The turret turns on an arm's waist and carries its shoulder; 150 a year. Datum in mm: waist axis, underside z 0, x forward.

- Reducer below: pilot Ø224 × 13, twelve M10 on Ø250. Fixed central tube Ø60, seal Ø80 × 8, cable ring Ø64.
- Greased gears: on the waist axis Ø133, up to z 41; the waist motor's pinion Ø45, z 23–46.
- Waist motor: 85 out at 250°, face z 113, pilot Ø95, four M8 on Ø130; pinion bearing Ø62, z 46–60.
- Shoulder axis x 145, z 209, along y: same motor at y −30; reducer flange Ø190 at y 20, pilot Ø160, twelve M8 on Ø175.
- Link post, z 191: M10 at (−58,35), (−113,35), (−168,35), (−168,76); 8 mm dowels (−85,35), (−141,35).
- Gas-spring ears, x −160: M8 at y 102.5/177.5, z 69/179; 3 kN.
- Stop dog, radius 160: M8 at ±20°, 10 mm dowels at ±27°.
- Shoulder stops, radius 126: a 15 mm buffer, M6, stands on a face at −27°; the arm brings its own, 15 high, whose foot stops at 147°, so the rear face lies 15 beyond that line.
- Conduit plate, y 193: M6 at x −88, z 64/88.
- Peak torques: waist 2,000, shoulder 2,500 N m.

Two motors, two reducers, a link post and a gas spring all need true positions to each other, so one casting holds them. Sand-cast iron suits 150 a year, and its weight sits over the waist, where it costs little torque.

The lower drum is the gears' grease room, under a roof 16 mm thick. The waist motor stands on a hollow tower above it, so that the pinion's bearing gets a seat right over the teeth.

The shoulder is a round cheek, 72 mm deep and up to 208 across. The motor enters from one side and the reducer from the other, with a 22 mm wall between them. A curved web in front and ribs below carry the cheek's torque into the drum.

Behind, a wall 26 mm thick takes the gas spring's ears, with an opening for its rod. A bridge ties the link post's seat to the cheek.

The rim is machined first; the remaining seats are then cut from it.

The part in CadQuery (millimetres):

```python
"""Turret."""

import math
import cadquery as cq

UP, DOWN, FAR, NEAR, FRONT, BACK = (0, 0, 1), (0, 0, -1), (0, 1, 0), (0, -1, 0), (1, 0, 0), (-1, 0, 0)
SHOULDER_X, SHOULDER_H = 145, 209  # from the waist axis, and above the turret's rim
PITCH = {3: 0.5, 4: 0.7, 5: 0.8, 6: 1, 8: 1.25, 10: 1.5, 12: 1.75}
POINT = 0.3  # a 118 degree drill's point, in diameters
ARM_MOTOR = dict(pilot=95, pilot_h=5, circle=130, bolt=8)  # 110 mm servo frame
WAIST_REDUCER = dict(pilot=112, seat=13, ring=125, bolts=range(15, 360, 30))
SHOULDER_REDUCER = dict(pilot=80, flange=95, seat=26, ring=87.5, bolts=range(15, 360, 30))
GREASE_WAY = 6
TAPER_PLUG, PLUG_PORT = (10, 1, 8), 11  # DIN 906: thread, pitch and length; its port is tapped so deep, and only a narrower way goes on
CORD_GROOVE = (2, 3.4)
GAUGE = 4  # each axis has a reamed mark on either side of its joint; a gauge with pins of this size enters both only at the axis's zero
SHELF_CLIP = dict(screw=6, reach=18)  # a rubber-lined P-clip
STOCK = 2.5  # left by the cores in the two cored bores; the other machined faces are drawn finished, and the pattern adds it to them
POINTER_AT = (-257, -19)
CABLE_TUBE_D = 60
RIM_R, RIM_H, DRUM_R, DRUM_Z, DRUM_H, ROOF_Z = 180, 14, 166, 25, 61, 45
TUBE_BOSS_R = 44
TUBE_BOSS_Z = 66
TUBE_SEAL = (60, 80, 8)
RING_SPIGOT = (CABLE_TUBE_D + 4, 7)
DRUM_PAD, RIM_MARK_Z = (200, 157, 12, 22), 5  # the pad's angle, radius, and its two sizes
GEAR_MODULE = 2
WHEEL_TEETH = 65
PINION_TEETH = 20
GEAR_CENTRES = GEAR_MODULE * (WHEEL_TEETH + PINION_TEETH) / 2
WAIST_MOTOR_ANGLE, WAIST_MOTOR_Z, PINION_ROOM = 250, 113, 66
PINION_BEARING = (35, 62, 14)
PINION_BEARING_Z = 46
CHEEK_Y, CHEEK_R = (-30, 42), (100, 104)
SHOULDER_REDUCER_Y, PLUG_R = -6, 68  # grease plugs lie beside a motor's flange
SHELF = ((107, -127, 0), (198, -70, 25), (222, 0, 150), (198, 70, 25), (122, 136, 150), (66, 190, 20), (-160, 190, 6), (-160, 24, 0), (0, 0, 0))
SHELF_RIBS = ((-51, 200), (-17, 211), (17, 211), (51, 200))
BRACKET_Y, BACK_WALL_X = (172, 190), (-160, -134)
BRACKET = ((72, 50, 0), (42, 92, 60), (-30, 162, 220), (-112, 196, 110), (-160, 192, 4), (-160, 50, 0))
BRACKET_SLOT, BRACKET_PAD, BRACKET_PAD_HOLES = (63, 34, -41, 80), (42, 17, -88, 76), 24
SHELF_CLIP_AT = (-36, 120)
SEAT_X, SEAT_Y, SEAT_Z = (-180, -46), (24, 89), (175, 191)  # the link post's seat
BALANCER_Y = 140
BUFFER_H = 15
BUFFER_R = 126
BUFFER_Y = 28.5
FRONT_LUG_ANGLE, ARM_LUG_ANGLE = -27, 104  # of the faces that carry the shoulder's buffers
SHOULDER_STOPS = (-43, 83)
SHOULDER_MARKS_Y = (34, 52)
DOG_BOLT = (160, 20)
DOG_DOWELS = dict(d=10, long=24, ring=160, angles=(-27, 27))
EAR_T = 25
EAR_Y = (90, 165)
EAR_BOLTS_Z = (69, 179)


def polar(r, angle):
    return r * math.cos(math.radians(angle)), r * math.sin(math.radians(angle))


def side(y):
    """A workplane across the robot at y; its u is x, its v is z."""
    return cq.Workplane("XZ", origin=(0, y, 0))


def facing(at, way, turn=0):
    """A place whose z points along way."""
    square = FRONT if abs(way[0]) < 1e-6 else FAR if abs(way[1]) < 1e-6 else UP
    return cq.Location(cq.Plane(at, square, way)) * cq.Location((0, 0, 0), (0, 0, 1), turn)


def position(place, x=0, y=0, z=0):
    """A place's origin, or a point given in its axes."""
    return (place * cq.Location((x, y, z))).toTuple()[0]


def out_of(place):
    return tuple(round(v, 9) for v in cq.Plane(place).zDir.toTuple())


def ring(place, r, angles, z=0):
    """Points on a bolt circle round a place's z axis."""
    return [position(place, *polar(r, a), z) for a in angles]


def round_about(r, angles, z=0):
    """Places on a bolt circle."""
    return [cq.Location((*polar(r, a), z)) for a in angles]


def bend_points(before, at, after, r):
    """Start, middle and end of the arc of radius r that rounds a corner."""
    a, b = (before - at).normalized(), (after - at).normalized()
    half = a.getAngle(b) / 2
    return at + a * (r / math.tan(half)), at + (a + b).normalized() * (r / math.sin(half) - r), at + b * (r / math.tan(half))


def outline(work, *points):
    """Draws a closed wire through corners (u, v), or (u, v, radius) where they are rounded."""
    at = [cq.Vector(p[0], p[1]) for p in points]
    bends = [bend_points(at[k - 1], at[k], at[(k + 1) % len(at)], p[2]) if len(p) > 2 and p[2] else (at[k],) for k, p in enumerate(points)]
    work = work.moveTo(bends[0][-1].x, bends[0][-1].y)
    for bend in bends[1:] + bends[:1]:
        work = work.lineTo(bend[0].x, bend[0].y)
        if len(bend) == 3:
            work = work.threePointArc((bend[1].x, bend[1].y), (bend[2].x, bend[2].y))
    return work.close()


def oblong(u0, u1, v0, v1, r=0):
    """Corners for an outline."""
    return (u0, v0, r), (u1, v0, r), (u1, v1, r), (u0, v1, r)


def across(y0, y1, *points):
    """Extrudes a side outline (x, z) from y0 to y1."""
    return outline(side(y0), *points).extrude(y0 - y1)


def upright(z0, z1, *points):
    """Extrudes a plan outline (x, y) from z0 to z1."""
    return outline(cq.Workplane("XY", origin=(0, 0, z0)), *points).extrude(z1 - z0)


def lengthwise(x0, x1, *points):
    """Extrudes a front outline (y, z) from x0 to x1."""
    return outline(cq.Workplane("YZ", origin=(x0, 0, 0)), *points).extrude(x1 - x0)


def spun(profile, place=cq.Location()):
    """Revolves a profile (radius, z) about a place's z axis."""
    solid = outline(cq.Workplane("XZ"), *profile).revolve(360, (0, 0, 0), (0, 1, 0)).solids().val()
    return cq.Workplane(obj=solid.moved(place))


# Holes have a name, a way out of the face that they enter, their spots, and a profile (radius, z)


def hole_wall(d, depth, lead=0):
    """The profile of a hole down to its depth, with a lead-in chamfer if one is given."""
    r = d / 2
    return [(0, 0), *([(r + lead, 0), (r, -lead)] if lead else [(r, 0)]), (r, -depth)]


def pilot_end(d, depth, full):
    """The rest of the drilled hole under a blind thread or a reamer."""
    return [(d / 2, -depth), (d / 2, -full), (0, -full - POINT * d)]


def drilled(name, way, spots, d, depth, through=True):
    return name, way, spots, hole_wall(d, depth) + [(0, -depth - (0 if through else POINT * d))]


def tapped(name, way, spots, m, depth, pitch=None):
    pitch = pitch or PITCH[m]
    return name, way, spots, hole_wall(m, depth) + pilot_end(round(m - pitch + 0.001, 1), depth, depth + 3 * pitch)


def reamed(name, way, spots, d, depth, through=False, lead=0.5):
    pilot = round(d - 0.2, 1) if d <= 13 else d - 0.5
    end = [(0, -depth)] if through else pilot_end(pilot, depth, depth + (1 if d > GAUGE else 0.5))
    return name, way, spots, hole_wall(d, depth, lead) + end


def bored(name, way, spot, d, depth, lead=0.8):
    return name, way, [spot], hole_wall(d, depth, lead) + [(0, -depth)]


def cut_holes(body, groups):
    for _, way, spots, profile in groups:
        tool = spun(profile).val()
        body = body.cut(cq.Compound.makeCompound([tool.moved(facing(spot, way)) for spot in spots]))
    return body


def motor_holes(motor, place, wall=0):
    """A servo motor's seat on the face at place; the pilot goes through the wall, if one is given. Its O-ring and its blind threads keep the grease in."""
    way, deep = out_of(place), CORD_GROOVE[0]
    return [bored("seat of the motor's O-ring", way, position(place), motor["pilot"] + 7, deep, 0),
            bored("motor pilot H7", way, position(place, z=-deep), motor["pilot"], (wall or motor["pilot_h"] + 1) - deep, 0.5),
            tapped("motor screws", way, ring(place, motor["circle"] / 2, range(45, 360, 90)), motor["bolt"], 1.5 * motor["bolt"])]


def plug_port(name, way, spots):
    return tapped(name, way, spots, TAPER_PLUG[0], PLUG_PORT, pitch=TAPER_PLUG[1])


def plug_holes(name, places, wall):
    """For plugs that fill and vent a grease room: a port, and a way from its floor through the wall"""
    way, spots = out_of(places[0]), [position(place) for place in places]
    return [plug_port(name, way, spots), drilled(name + ", ways", way, spots, GREASE_WAY, wall)]


def zero_mark(name, way, spot, wall=0):
    """A hole for the gauge; it goes through the wall, if one is given."""
    return reamed(name, way, [spot], GAUGE, wall + 1 if wall else 6, bool(wall), lead=0)


def rim_mark(name, r, angle, y, x=0, z=0, wall=0):
    """A zero mark in a rim whose axis lies across the robot."""
    (u, v), (du, dv) = polar(r, angle), polar(1, angle)
    return zero_mark(name, (du, 0, dv), (x + u, y, z + v), wall)


SHOULDER = (SHOULDER_X, SHOULDER_H)
WAIST_CASE = facing((0, 0, WAIST_REDUCER["seat"]), DOWN)
WAIST_MOTOR = cq.Location((*polar(GEAR_CENTRES, WAIST_MOTOR_ANGLE), WAIST_MOTOR_Z))
SHOULDER_MOTOR = facing((SHOULDER_X, CHEEK_Y[0], SHOULDER_H), NEAR)
SHOULDER_CASE = facing((SHOULDER_X, SHOULDER_REDUCER_Y, SHOULDER_H), FAR)
POST_BOLTS, POST_DOWELS = ((-58, 35), (-113, 35), (-168, 35), (-168, 76)), ((-85, 35), (-141, 35))
FRONT_BUFFER = cq.Location((SHOULDER_X, BUFFER_Y, SHOULDER_H), (0, 1, 0), -FRONT_LUG_ANGLE) * cq.Location((BUFFER_R, 0, 0))
PLUG_ANGLE = 60
GREASE_PLUG = cq.Location((SHOULDER_X, SHOULDER_REDUCER_Y - 4, SHOULDER_H), (0, 1, 0), 90 - PLUG_ANGLE) * cq.Location((0, 0, CHEEK_R[1]))
WAIST_PLUGS, SHOULDER_VENT = round_about(GEAR_CENTRES, (90, 180), DRUM_H), SHOULDER_MOTOR * cq.Location((0, -PLUG_R, 0))
SHOULDER_FLANGE_Y, CHEEK_WALL = SHOULDER_REDUCER_Y + SHOULDER_REDUCER["seat"], SHOULDER_REDUCER_Y - 2 - CHEEK_Y[0]
SHELF_CLIP_FACE = facing((*SHELF_CLIP_AT, DRUM_H), UP, 180)
BRACKET_PAD_Y = BRACKET_Y[1] + 3
BRACKET_SCREWS = [(BRACKET_PAD[2], BRACKET_PAD[3] + k * BRACKET_PAD_HOLES / 2) for k in (-1, 1)]
PINION_SEAT_Z = (ROOF_Z - 1, PINION_BEARING_Z + PINION_BEARING[2] + 6)
TURRET_HOLES = [
    bored("waist reducer pilot H7", DOWN, (0, 0, 0), 2 * WAIST_REDUCER["pilot"], WAIST_REDUCER["seat"] + 3, 1),
    bored("tube seal seat", DOWN, (0, 0, ROOF_Z), TUBE_SEAL[1], TUBE_SEAL[2] + 1),
    bored("tube hole", DOWN, (0, 0, ROOF_Z), RING_SPIGOT[0], TUBE_BOSS_Z - ROOF_Z, 0),
    tapped("waist reducer screws", DOWN, ring(WAIST_CASE, WAIST_REDUCER["ring"], WAIST_REDUCER["bolts"], WAIST_REDUCER["seat"]), 10, 20),
    tapped("stop dog", DOWN, ring(cq.Location(), DOG_BOLT[0], (-DOG_BOLT[1], DOG_BOLT[1])), 8, 16),
    reamed("stop dog's dowels", DOWN, ring(cq.Location(), DOG_DOWELS["ring"], DOG_DOWELS["angles"]), DOG_DOWELS["d"], DOG_DOWELS["long"] / 2),
    zero_mark("zero mark", BACK, (-RIM_R, POINTER_AT[1], RIM_MARK_Z)),
    rim_mark("zero mark", CHEEK_R[1], 0, SHOULDER_MARKS_Y[0], *SHOULDER, CHEEK_R[1] - SHOULDER_REDUCER["flange"] - 1),
    *motor_holes(ARM_MOTOR, WAIST_MOTOR),
    bored("pinion bearing's seat H7", UP, (*polar(GEAR_CENTRES, WAIST_MOTOR_ANGLE), PINION_SEAT_Z[1]), PINION_BEARING[1], PINION_SEAT_Z[1] - PINION_SEAT_Z[0], 0),
    *plug_holes("waist's plugs", WAIST_PLUGS, DRUM_H - ROOF_Z),
    tapped("harness clip", UP, ring(SHELF_CLIP_FACE, SHELF_CLIP["reach"], [0]), SHELF_CLIP["screw"], 9.5),
    tapped("link post", UP, [(x, y, SEAT_Z[1]) for x, y in POST_BOLTS], 10, SEAT_Z[1] - SEAT_Z[0] + 2),
    reamed("link post dowels", UP, [(x, y, SEAT_Z[1]) for x, y in POST_DOWELS], 8, 12),
    bored("shoulder reducer flange", FAR, (SHOULDER_X, CHEEK_Y[1], SHOULDER_H), 2 * SHOULDER_REDUCER["flange"] + 2, CHEEK_Y[1] - SHOULDER_FLANGE_Y),
    bored("shoulder reducer pilot H7", FAR, (SHOULDER_X, SHOULDER_FLANGE_Y, SHOULDER_H), 2 * SHOULDER_REDUCER["pilot"], SHOULDER_REDUCER["seat"] + 2, 1),
    tapped("shoulder reducer screws", FAR, ring(SHOULDER_CASE, SHOULDER_REDUCER["ring"], SHOULDER_REDUCER["bolts"], SHOULDER_REDUCER["seat"]), 8, 19),
    *motor_holes(ARM_MOTOR, SHOULDER_MOTOR, CHEEK_WALL),
    *plug_holes("shoulder's vent", [SHOULDER_VENT], CHEEK_WALL),
    tapped("anchor ears", BACK, [(BACK_WALL_X[0], y + EAR_T / 2, z) for y in EAR_Y for z in EAR_BOLTS_Z], 8, 18),
    tapped("buffer", out_of(FRONT_BUFFER), [position(FRONT_BUFFER)], 6, 12),
    plug_port("grease plug", out_of(GREASE_PLUG), [position(GREASE_PLUG)]),
    drilled("grease way", out_of(GREASE_PLUG), [position(GREASE_PLUG)], 6, 30, False),
    tapped("conduit clamp", FAR, [(x, BRACKET_PAD_Y, z) for x, z in BRACKET_SCREWS], 6, 12),
    tapped("sign", FAR, [(x, BRACKET_Y[1], 153) for x in (-102, -124)], 8, 10),
]


def turret_casting():
    motor_x, motor_y, _ = position(WAIST_MOTOR)
    motor_axis = cq.Location((motor_x, motor_y, 0))
    cheek = facing((SHOULDER_X, 0, SHOULDER_H), FAR)
    # the curved web that props the cheek from the front
    web = spun([(186, DRUM_H - 4), (207, DRUM_H - 4), (210, 112, 60), (232, 165), (186, 165)]).intersect(
        lengthwise(100, 240, (-72, DRUM_H - 4), (66, DRUM_H - 4), (40, 100, 30), (40, 165), (-28, 165), (-28, 120, 30)))

    turret = spun([(0, 0), (RIM_R, 0), (RIM_R, RIM_H, 5), (DRUM_R, DRUM_Z, 8), (DRUM_R, DRUM_H, 4), (TUBE_BOSS_R + 3, DRUM_H), (TUBE_BOSS_R, TUBE_BOSS_Z), (0, TUBE_BOSS_Z)])
    turret = turret.union(upright(ROOF_Z + 1, DRUM_H, *SHELF))
    for y, reach in SHELF_RIBS:
        turret = turret.union(across(y - 8, y + 8, (150, 8), (reach - 36, 8), (reach, ROOF_Z + 2), (150, ROOF_Z + 2)))

    # the shoulder's cheek
    front_stop = side(12).transformed(rotate=(0, 0, FRONT_LUG_ANGLE), offset=(*SHOULDER, 0))
    rear_lug = cq.Location((*SHOULDER, 0), (0, 0, 1), ARM_LUG_ANGLE - SHOULDER_STOPS[0])
    inner, outer = (position(rear_lug, r, BUFFER_H)[:2] for r in (96, 142))
    drum_pad = cq.Workplane("XY", origin=(0, 0, DRUM_H - 4)).transformed(rotate=(0, 0, DRUM_PAD[0]), offset=(*polar(DRUM_PAD[1], DRUM_PAD[0]), 0))
    pad_u, pad_v = DRUM_PAD[2] / 2, DRUM_PAD[3] / 2
    turret = (
        turret
        .union(spun([(0, CHEEK_Y[0]), (CHEEK_R[0], CHEEK_Y[0], 4), (CHEEK_R[1], 8, 60), (CHEEK_R[1], CHEEK_Y[1]), (0, CHEEK_Y[1])], cheek))
        .union(web)
        .union(across(-12, 16, (46, DRUM_H - 1), (195, DRUM_H - 1), (195, 150), (46, 200)))
        .cut(side(-12).center(66, 96).slot2D(42, 17, 90).extrude(-28))
        .union(lengthwise(112, 128, (-62, DRUM_H - 1), (62, DRUM_H - 1), (30, 88, 40), (24, 120), (-22, 120), (-28, 88, 40)))
        .union(outline(front_stop, (90, 0), (142, 0, 3), (142, -20, 4), (90, -42)).extrude(12 - (CHEEK_Y[1] - 1)))  # front stop
        .union(across(12, CHEEK_Y[1] - 1, (outer[0], 200), (inner[0], 200), inner, (*outer, 2)))  # rear stop, square to its buffer
        .union(outline(drum_pad, *oblong(-pad_u, pad_u, -pad_v, pad_v, 2)).extrude(6))
        .union(spun([(0, -8), (11, -8), (9, 0), (0, 0)], GREASE_PLUG))
    )

    # the waist motor's seat, with four ears
    turret = turret.union(spun([(0, DRUM_H - 1), (50, DRUM_H - 1), (46, DRUM_H + 5), (46, 92), (54, 103), (54, WAIST_MOTOR_Z), (0, WAIST_MOTOR_Z)], motor_axis))
    ear = across(-11, 11, (40, 80), (75, 91, 4), (75, WAIST_MOTOR_Z), (40, WAIST_MOTOR_Z))
    for angle in range(45, 360, 90):
        turret = turret.union(ear.rotate((0, 0, 0), (0, 0, 1), angle).translate((motor_x, motor_y, 0)))

    # the link post's seat, its wall, and the bridge to the cheek
    turret = (
        turret
        .union(upright(SEAT_Z[0] - 10, SEAT_Z[1], *oblong(*SEAT_X, *SEAT_Y, 5)))
        .union(across(44, 62, (-57, DRUM_H - 1), (-57, SEAT_Z[0]), (BACK_WALL_X[0], SEAT_Z[0]), (BACK_WALL_X[0], DRUM_H - 1)))
        .cut(across(44, 62, *oblong(-100, -70, 128, 160, 6)))
        .union(across(SEAT_Y[0] + 2, CHEEK_Y[1] - 2, (50, 218), (14, 203, 60), (-50, SEAT_Z[1] - 3), (-60, SEAT_Z[0] - 6), (-20, SEAT_Z[0] - 6), (56, 160)))
    )

    # the balancer's bracket and back wall
    slot_l, slot_w, slot_x, slot_z = BRACKET_SLOT
    pad_l, pad_w, pad_x, pad_z = BRACKET_PAD
    turret = (
        turret
        .union(across(*BRACKET_Y, *BRACKET))
        .union(upright(DRUM_H - 1, SEAT_Z[1] - 1, *oblong(*BACK_WALL_X, 46, BRACKET_Y[1] - 1)))
        .cut(lengthwise(BACK_WALL_X[0] - 1, BACK_WALL_X[1] + 1, *oblong(BALANCER_Y - 31, BALANCER_Y + 31, 90, 170, 10)))
        .cut(side(BRACKET_Y[0] - 1).center(slot_x, slot_z).slot2D(slot_l, slot_w).extrude(BRACKET_Y[0] - 1 - BRACKET_Y[1]))
        .union(side(BRACKET_Y[1] - 1).center(pad_x, pad_z).slot2D(pad_l, pad_w, 90).extrude(BRACKET_Y[1] - 1 - BRACKET_PAD_Y))
    )

    # grease room of the waist gears
    core_r = WAIST_REDUCER["pilot"] - STOCK
    cored, room, (low, high) = PINION_BEARING[1] / 2 - STOCK, PINION_ROOM / 2, PINION_SEAT_Z  # the cone between them is the bearing's lead-in
    return (
        turret
        .cut(spun([(0, -1), (core_r, -1), (core_r, ROOF_Z, 2), (0, ROOF_Z)]))
        .cut(spun([(0, low), (cored, low), (cored, high - 2 * (room - cored)), (room, high), (room, WAIST_MOTOR_Z), (0, WAIST_MOTOR_Z)], motor_axis))
    )


result = cut_holes(turret_casting(), TURRET_HOLES)
```
